The rear end of a test rover's roll pivot needs closing against dust, with an angle sensor held on the pivot's axis. Measured inward from the rear face of the 42 mm square pivot block, its 32 mm bore holds a ball bearing whose outer ring starts at 12 mm and must be kept in with 0.3 mm of end play against 160 N, while the shaft, with a 23.6 mm retaining ring and a magnet in its end, reaches to 8 mm. The block has M3 threads at ±16.5 mm in both directions; the sensor is 24 mm across and 6.5 mm high, with two M3 threads 9 mm from its centre and an M8 socket pointing out. Two covers a year, rolling ±20° with the block.

One piece does three jobs: it shuts the bore, stops the bearing and centres the sensor. It is milled from 6061 plate, so the spigot and the sensor's seat share one axis.

The flange is 42 mm square and 4 mm thick. The spigot is 31.94 mm in diameter, fits the 32 mm bore and stands 11.7 mm in, which leaves the 0.3 mm of play. Its 28 mm bore clears sensor and retaining ring, and its rim meets the outer ring only.

With the sensor on the flange's inner face, the gap to the shaft's end is 8 - 6.5 = 1.5 mm, and 1.5 - 0.3 = 1.2 mm when the 160 N press the bearing against the rim. An 8.2 mm hole lets the socket out. Four M3 screws share the 160 N, 40 N each.

The model, in CadQuery:

```python
"""Pivot cover."""

import cadquery as cq

CLEAR = {2: 2.4, 2.5: 2.7, 3: 3.4, 4: 4.5, 5: 5.5, 6: 6.6}
LEAD = 0.5  # lead-in chamfer
PORT_HOLE = 8.2
B6804 = (20, 32, 7)
PIVOT_FRONT, PIVOT_REAR, PIVOT_W, PIVOT_LIP = -186, -272, 42, 4
PIVOT_BEARINGS = (PIVOT_FRONT - PIVOT_LIP - B6804[2], -260)
COVER_T = 4
COVER_SCREW = 16.5
SENSOR_SCREW = 9

PIVOT_LIP_D = 28
PIVOT_FLOAT = 0.3  # end play between the bearing's outer ring and the spigot's rim
COVER_SPIGOT = PIVOT_BEARINGS[1] - PIVOT_REAR - PIVOT_FLOAT

plate = (
    cq.Workplane("XY")
    .rect(PIVOT_W, PIVOT_W)
    .extrude(-COVER_T)
    .edges("|Z")
    .fillet(2)
)

spigot = (
    cq.Workplane("XY")
    .circle(B6804[1] / 2 - 0.03)
    .extrude(COVER_SPIGOT)
    .faces(">Z")
    .edges()
    .chamfer(LEAD)
    .cut(cq.Workplane("XY").circle(PIVOT_LIP_D / 2).extrude(COVER_SPIGOT))
)

screws = (
    cq.Workplane("XY")
    .rarray(2 * COVER_SCREW, 2 * COVER_SCREW, 2, 2)
    .circle(CLEAR[3] / 2)
    .extrude(-COVER_T)
)
sensor_screws = (
    cq.Workplane("XY")
    .pushPoints([(SENSOR_SCREW, 0), (-SENSOR_SCREW, 0)])
    .circle(CLEAR[3] / 2)
    .extrude(-COVER_T)
)
port = cq.Workplane("XY").circle(PORT_HOLE / 2).extrude(-COVER_T)

result = plate.union(spigot).cut(screws).cut(sensor_screws).cut(port)
```
